Behind a robot motor sits an encoder that needs a closed, knock-proof housing with its cable receptacle. Heights run from the motor's rear pad, and y points up from the axis.

- Encoder: 48 mm across and 28 high. Its mounting spring reaches a radius of 34.4 near the pad, and its leads loop up to 37.5.
- Pad: octagon, 93 across flats, with M3 threads 6.5 deep at (±24.5, ±37) and (±37, ±24.5). A gasket takes 0.5.
- Receptacle: faces up, centred 25 above the pad. It has a 26 mm flange and four M3 screws on a 20 mm square. Its back is 13 across and 8 deep, with 4 of solder cups behind.
- Room for the can itself: 65 behind the pad and 60 above the axis. The receptacle's front, 10.5 high with its flange and set on a gasket of 0.5, and its plug stand out above this.
- IP65, about 100 °C.
- 3,000 a year.

At 3,000 a year a pressure die casting in A380 gives a thin, stiff shell with the receptacle's seat in one piece. It draws off its core toward the open mouth, with 1° of draft outside and 1.5° inside.

The can is 45 high with an end wall of 3, so its room ends 42.5 above the pad, 5 beyond the leads. At the mouth the wall is 2.8 and the inside radius 38.2, which clears the encoder's spring by 3.8.

A boss 41 wide at its root carries the receptacle on a milled seat at y = 50.5. The pocket behind ends at 43 or lower, which leaves at least 7.5 of metal. The M3 holes go about 6.2 deep and stay blind, so no water can follow the screws. The hole of 14 clears the 13 mm back.

The foot is 4.5 thick and 83 square with cut corners. Eight screws press the gasket evenly. The mouth is faced, and the can is painted.

The part in CadQuery (millimetres):

```python
"""Encoder can. z = 0 is its faced mouth, 0.5 above the motor's pad; z runs to the rear and y up from the axis.

PAD_Z, CAN_Z, COVER_Z and SIGNAL_Z are measured from the motor's front mounting face."""

from math import radians, sqrt, tan
import cadquery as cq

FLANGE_T = 16
STOCK = 0.7
DRAFT = 1.5
HOUSING_L = 134
COVER_Z, COVER_T = FLANGE_T + HOUSING_L, 9
PAD_AF, PAD_H = 93, 10
PAD_Z = COVER_Z + COVER_T + PAD_H
CAN_D, CAN_L, CAN_WALL, FOOT_SQUARE, FOOT_T = 82, 45, 3, 83, 4.5
CAN_BOSS_W, CAN_BOSS_Y, CAN_POCKET_Y = 40, 50.5, 43
FOOT_HOLES = [(sx * a, sy * b) for a, b in ((24.5, 37), (37, 24.5)) for sx in (1, -1) for sy in (1, -1)]
SIGNAL_Z = 194
SIGNAL_HOLES = 20
SIGNAL_BACK = (13, 8)
GASKET_GAP = 0.5
CAN_Z = PAD_Z + GASKET_GAP
PITCH = {3: 0.5, 4: 0.7, 5: 0.8, 6: 1, 8: 1.25, 12: 1.75}
CLEARANCE = {3: 3.4, 4: 4.5, 5: 5.5, 6: 6.6, 8: 9}


def tap_drill(m):
    return {8: 6.8, 12: 10.2}.get(m, m - PITCH[m])


def drill_depth(m, thread):
    return thread + 2.5 * PITCH[m]


def tapped(m, thread):
    """The room of a blind tapped hole that runs down from z = 0."""
    r, depth = tap_drill(m) / 2, drill_depth(m, thread)
    return (
        cq.Workplane("XZ")
        .polyline([
            (0, 0), (m / 2, 0), (m / 2, -thread), (r, -thread),
            (r, -depth), (0, -depth - r * tan(radians(20))),
        ])
        .close()
        .revolve(360, (0, 0, 0), (0, 1, 0))
    )


def can_plan(inset, top):
    """The can's round and its connector boss, so far inside the root's outline."""
    r = 2.5
    can_r = CAN_D / 2 - inset
    w = (CAN_BOSS_W + 1) / 2 - inset
    # centre of the fillet between the round and the boss, and where it meets the round
    cx, cy = w + r, sqrt((can_r + r) ** 2 - (w + r) ** 2)
    tx, ty = cx * can_r / (can_r + r), cy * can_r / (can_r + r)
    return (
        cq.Workplane("XY", origin=(0, 0, -STOCK))
        .moveTo(w, cy)
        .lineTo(w, top - r)
        .tangentArcPoint((w - r, top), relative=False)
        .lineTo(r - w, top)
        .tangentArcPoint((-w, top - r), relative=False)
        .lineTo(-w, cy)
        .tangentArcPoint((-tx, ty), relative=False)
        .threePointArc((0, -can_r), (tx, ty))
        .tangentArcPoint((w, cy), relative=False)
        .close()
    )


def foot_plan():
    a = FOOT_SQUARE / 2
    b = (PAD_AF + 1) / sqrt(2) - a
    return (
        cq.Workplane("XY", origin=(0, 0, -STOCK))
        .polyline([(a, b), (b, a), (-b, a), (-a, b), (-a, -b), (-b, -a), (b, -a), (a, -b)])
        .close()
    )


def can_casting():
    casting = (
        can_plan(0, CAN_BOSS_Y + 1.1)
        .extrude(CAN_L + STOCK, taper=1)
        .faces(">Z").edges().fillet(1.5)
    )
    foot = foot_plan().extrude(FOOT_T + STOCK, taper=DRAFT)
    room = (
        can_plan(CAN_WALL - 0.2, CAN_POCKET_Y)
        .extrude(CAN_L + STOCK - CAN_WALL, taper=DRAFT)
        .faces(">Z").edges().fillet(1.2)
    )
    return casting.union(foot).cut(room)


SIGNAL_SEAT = cq.Plane(origin=(0, CAN_BOSS_Y, SIGNAL_Z - CAN_Z), xDir=(1, 0, 0), normal=(0, 1, 0))
SIGNAL_HOLE_D, SIGNAL_THREAD = SIGNAL_BACK[0] + 1, 4.5


def make_encoder_can():
    # the mouth and the signal connector's seat are faced
    faced = (
        cq.Workplane("XY")
        .box(2 * CAN_D, CAN_D + CAN_BOSS_Y, 2 * CAN_L, centered=(True, False, False))
        .translate((0, -CAN_D, 0))
    )
    foot_holes = cq.Workplane("XY").pushPoints(FOOT_HOLES).circle(CLEARANCE[3] / 2).extrude(CAN_L)
    signal_hole = cq.Workplane(SIGNAL_SEAT).circle(SIGNAL_HOLE_D / 2).extrude(-12)
    signal_threads = (
        cq.Workplane(SIGNAL_SEAT)
        .rect(SIGNAL_HOLES, SIGNAL_HOLES, forConstruction=True)
        .vertices()
        .eachpoint(tapped(3, SIGNAL_THREAD).val(), useLocalCoordinates=True)
    )
    return can_casting().intersect(faced).cut(foot_holes).cut(signal_hole).cut(signal_threads)


result = make_encoder_can()
```
